This is the upturned tip of the left wing on a 7.4 kg unmanned flying wing. It steadies the aircraft in yaw and houses an aerial. Positions are from the leading edge at the wing's end.

- Wing end: chord 252 mm, about 29 mm thick, skins 1.2 mm. The first rib stands 30 mm inboard, the main spar's end 28 mm. Between the skins, a 4 mm plywood stringer takes up the first 20 mm behind the leading edge and ends 10 mm inboard; the rear spar's front face lies 178 mm aft. The leading edge sweeps back about 42°.
- Side area: at least 0.028 m².
- Aerial: a rod 4 mm thick and 160 mm long, upright, put in from the top. Its 2.5 mm cable comes from inside the wing.
- Elevon hinge rod: 1.9 mm thick, 440 mm long. It must draw out through this piece, along a line 192 mm aft and about 5.5 mm up that sweeps back 19.5°.
- Side load: 20 N at 150 km/h.
- Outdoors, in sun.
- 40 a year.

The piece has to continue a wing section, turn upright and hold a long bore, all in one smooth body. Forty a year don't pay for a mould, so I print it hollow in PA12 powder and paint it against the sun.

The section leaves the wing flush, bends up on a 42 mm radius and tapers from 252 to 97 mm of chord, which gives about 0.03 m² of side area. Walls thin from about 1.8 mm at the root to 0.9 at the top, where little load is left.

A hollow spigot 28 mm long slides into the wing and is bonded there. It points inward and forward at 34°, roughly with the wing's sweep, and stops short of the first rib. Loose powder leaves through it, and the aerial's cable enters the same way. With 20 N on the winglet its stress stays under 1 MPa.

A 6.2 mm rib inside surrounds the aerial's 4.3 mm bore, which opens at the crown. To stay inside the swept winglet the bore leans 25° aft, so the aerial isn't upright as the brief asks; that costs about 0.9 dB to the sides and 1.2 dB ahead and behind. To stand it upright, the winglet must be swept less. A 3.6 mm hole lets the hinge rod pass freely.

The model, in CadQuery:

```python
"""Left winglet.

Drawn in the aircraft's frame: x outboard from its centreline, y aft from its nose, z up.
The leading edge at the wing's end lies at (700, 719, 0). The result is then turned aslant for the printer.
"""

import math
import cadquery as cq

skin, bond = 1.2, 0.18
glue_line, land = 0.19, 0.4  # between the skins; the upper one's edges are faced flat by so much
printed_seat = 0.15  # a side, round a rod that is bonded into a printed piece
seam_x = 700  # where the winglets join
root_edge, kink_x, edge_sweep = 775, 147, 19.5  # trailing edge
camber, reflex = 0.14, 0.8  # reflexed mean line
washout, washout_x, washout_chord = 10, 350, 200  # the trailing edge rises toward the tip
stations = ((0, 0, 68, 61, -0.4), (36, 16, 66, 60, -0.4), (63, 45, 62, 57, -0.35), (90, 85, 56, 52, -0.25), (132, 158, 44, 41, 0), (168, 223, 35, 32, 0.2),
            (192, 260, 31, 28, 0.3), (220, 291, 28, 25, 0.4), (257, 325, 26, 23, 0.45), (330, 390, 24, 21, 0.45), (500, 540, 19, 17, 0.45), (700, 719, 14, 12, 0.45))
spine = ((250, 36, 136, 2.0, 30), (380, 70, 140, 2.0, 32), (480, 77, 104, 2.2, 36), (580, 78, 72, 2.5, 40), (680, 77, 52, 2.9, 36), (775, 75, 41, 3.2, 28))
winglet_rows = ((0, 719, 971, 1), (24, 743, 980, 0.92), (48, 771, 991, 0.8), (72, 802, 1004, 0.68), (140, 886, 1040, 0.48), (216, 980, 1077, 0.3))
winglet_bend, winglet_toe, winglet_lean = 42, 1.5, 1
winglet_crown = ((4, 6, 1, 0.8), (7, 16, 4, 0.4))  # rise, set back at the front and at the back, share of thickness
winglet_walls = (1.8, 0.9)  # at the root and at the top
winglet_nest = (-84, -8, 68)  # it fits the printer's room only aslant, turned by so much about x, y and z
spigot_front, spigot_back, spigot_length, spigot_sweep = 745, 885, 28, 34
aerial_top, aerial_lean, aerial_d, aerial_lengths = (746, 1018, 198), (-25, 1.2, 0), 4, (160, 70)  # half waves of 868 MHz (in this winglet) and 2.4 GHz, leaning 25 degrees aft
elevon_x = 315
elevon_chord = 56
horn_x = 490
hinge_d = 1.9
hinge_length = 440
edge_slope = math.tan(math.radians(edge_sweep))
edge_cos = math.cos(math.radians(edge_sweep))


def fair(rows, column, both=False):
    """A batten through one column of a table; both: mirrored about the centreline."""
    points = [(r[0], r[column]) for r in rows]
    xs, ys = zip(*([(-x, y) for x, y in points[:0:-1]] if both else []), *points)
    steps = [b - a for a, b in zip(xs, xs[1:])]
    rates = [(b - a) / h for a, b, h in zip(ys, ys[1:], steps)]
    carry, bend = [0] * len(xs), [0] * len(xs)
    for i in range(1, len(steps)):
        pivot = 2 * (steps[i - 1] + steps[i]) - steps[i - 1] * carry[i - 1]
        carry[i], bend[i] = steps[i] / pivot, (6 * (rates[i] - rates[i - 1]) - steps[i - 1] * bend[i - 1]) / pivot
    for i in range(len(steps) - 1, 0, -1):
        bend[i] -= carry[i] * bend[i + 1]

    def batten(x):
        i = min(max(sum(k <= x for k in xs) - 1, 0), len(steps) - 1)
        a, b, h = x - xs[i], xs[i + 1] - x, steps[i]
        return (bend[i] * b**3 + bend[i + 1] * a**3) / (6 * h) + (ys[i] / h - bend[i] * h / 6) * b + (ys[i + 1] / h - bend[i + 1] * h / 6) * a
    return batten


def blend(a, b, width):
    """The greater of two heights, with a fillet where they cross."""
    return max(a, b) + max(1 - abs(a - b) / width, 0) ** 3 * width / 6


def spaced(first, last, count):
    return [first + (last - first) * k / count for k in range(count + 1)]


def leading(x):
    return fair(stations, 1, True)(x)


def trailing(x):
    return root_edge + blend(abs(x) - kink_x, 0, 30) * edge_slope


def mean(x, share):
    chord = trailing(x) - leading(x)
    twist = washout * blend(abs(x) - washout_x, 0, washout_x - elevon_x) / (seam_x - washout_x)
    return twist * max(1 - chord * (1 - share) / washout_chord, 0) ** 2 + camber * chord * share * (1 - share) * (reflex - share)


def thickness(x, share, side):
    thinning = fair(stations, 4, True)(x)
    curve = lambda t: math.sqrt(t) * (1 - t) * (1 - thinning * t)
    sunk = land * (2 * share - 1) ** 6 if side > 0 else 0
    return glue_line / 2 - sunk + fair(stations, 2 if side > 0 else 3, True)(x) * curve(share) / curve(1 / 3 - thinning / 8)


def mould(x, y, side):
    """Height of the inside of the upper (side 1) or lower (-1) skin."""
    share = max((y - leading(x)) / (trailing(x) - leading(x)), 0)
    z = mean(x, share) + side * thickness(x, share, side)
    if side > 0 and y > spine[0][0]:
        top, half, fullness, width = (fair(spine, k)(y) for k in (1, 2, 3, 4))
        z = blend(z, top * (1 - (abs(x) / half) ** fullness), width)
    return z


def level(x, y, side, out):
    """Height of the surface that lies so far outside the inside of a skin."""
    z = mould(x, y, side)
    return z + side * out * math.hypot(1, (mould(x + 0.01, y, side) - z) * 100, (mould(x, y + 0.01, side) - z) * 100)


def spline(points):
    return cq.Edge.makeSpline(points, parameters=spaced(0, 1, len(points) - 1))


def between(a, b):
    """The face between two rows of points."""
    edges = [spline(a), cq.Edge.makeLine(a[-1], b[-1]), spline(b), cq.Edge.makeLine(b[0], a[0])]
    return cq.Face.makeFromWires(cq.Wire.assembleEdges(edges))


def hinge_y(x):
    return root_edge + (abs(x) - kink_x) * edge_slope - elevon_chord / edge_cos


def hinge_point(x):
    ends = [(mould(e, hinge_y(e), 1) + mould(e, hinge_y(e), -1)) / 2 for e in (washout_x + 20, seam_x - 20)]
    return cq.Vector(x, hinge_y(x), ends[0] + (ends[1] - ends[0]) * (x - washout_x - 20) / (seam_x - washout_x - 40))


hinge_way = (hinge_point(seam_x) - hinge_point(elevon_x)).normalized()
hinge = cq.Plane(origin=hinge_point(horn_x), normal=hinge_way)
aerial_seat = cq.Plane(
    cq.Location(aerial_top)
    * cq.Location((0, 0, 0), (1, 0, 0), aerial_lean[0])
    * cq.Location((0, 0, 0), (0, 1, 0), aerial_lean[1])
)


def winglet_section(along, grow, last=1.0, crown=(0, 0, 0, 1)):
    rise, set_front, set_back, thinner = crown
    front, back, share = (fair(winglet_rows, k)(along) for k in (1, 2, 3))
    front, back = front + set_front + 1.3 * (skin - grow), back - set_back
    turn = min(along / winglet_bend, math.pi / 2)
    straight = along + rise - turn * winglet_bend
    fade = blend(1 - along / 90, 0, 0.3)
    height = lambda s, side: fade * mean(seam_x, s) + side * (share * thinner * thickness(seam_x, s, side) + grow * math.tanh(14 * math.sqrt(s)))
    points = []
    for u in spaced(-1, 1, 32):
        s = last * u * u
        y = front - 1.5 + s * (back - front + 1.5)
        up = height(s, 1 if u > 0 else -1) if u else 0
        toe = (back - y) * math.tan(math.radians(winglet_toe)) * math.sin(turn) ** 2 + straight * math.tan(math.radians(winglet_lean))
        points.append(cq.Vector(seam_x + winglet_bend * math.sin(turn) + (toe - up) * math.sin(turn), y, winglet_bend * (1 - math.cos(turn)) + straight + (up - toe) * math.cos(turn)))
    return cq.Wire.assembleEdges([spline(points), cq.Edge.makeLine(points[-1], points[0])])


def winglet():
    length = winglet_rows[-1][0]
    outside = [winglet_section(a, skin) for a in spaced(0, length, 18)]
    crown = [winglet_section(length, skin, crown=c) for c in ((0, 0, 0, 1), *winglet_crown)]
    inside = [winglet_section(a, skin - wall, 0.88) for a, wall in zip(spaced(2, length - 4, 18), spaced(*winglet_walls, 18))]
    inward = cq.Vector(-math.cos(math.radians(spigot_sweep)), -math.sin(math.radians(spigot_sweep)), 0)

    def spigot(wall, x):
        ys = spaced(spigot_front + 2 * wall, spigot_back - 2 * wall, 10)
        shift = inward * ((x - seam_x) / inward.x)
        return between(*([cq.Vector(seam_x, y, level(seam_x, y, side, -bond - 0.1 - wall)) + shift for y in ys] for side in (1, -1)))

    plug, bore = spigot(0, seam_x), spigot(1.4, seam_x + 3)

    # a rib round the aerial
    rib = cq.Workplane(aerial_seat).rect(30, aerial_d + 2.2).extrude(-(aerial_lengths[0] - 20))
    room = cq.Workplane(obj=cq.Solid.makeLoft(inside)).cut(rib)

    aerial = cq.Workplane(aerial_seat).workplane(offset=5).circle(aerial_d / 2 + printed_seat).extrude(-aerial_lengths[0])
    hinge_bore = cq.Workplane(hinge).circle(hinge_d / 2 + 0.85).extrude(hinge_length)  # for the hinge rod

    return (
        cq.Workplane(obj=cq.Solid.makeLoft(outside))
        .union(cq.Workplane(obj=cq.Solid.makeLoft(crown)))
        .union(cq.Workplane(obj=cq.Solid.extrudeLinear(plug, inward * spigot_length)))
        .cut(room)
        .cut(cq.Workplane(obj=cq.Solid.extrudeLinear(bore, inward * (spigot_length + 6))))
        .cut(aerial)
        .cut(hinge_bore)
    )


about_x, about_y, about_z = winglet_nest
result = (
    winglet()
    .rotate((0, 0, 0), (1, 0, 0), about_x)
    .rotate((0, 0, 0), (0, 1, 0), about_y)
    .rotate((0, 0, 0), (0, 0, 1), about_z)
)
```
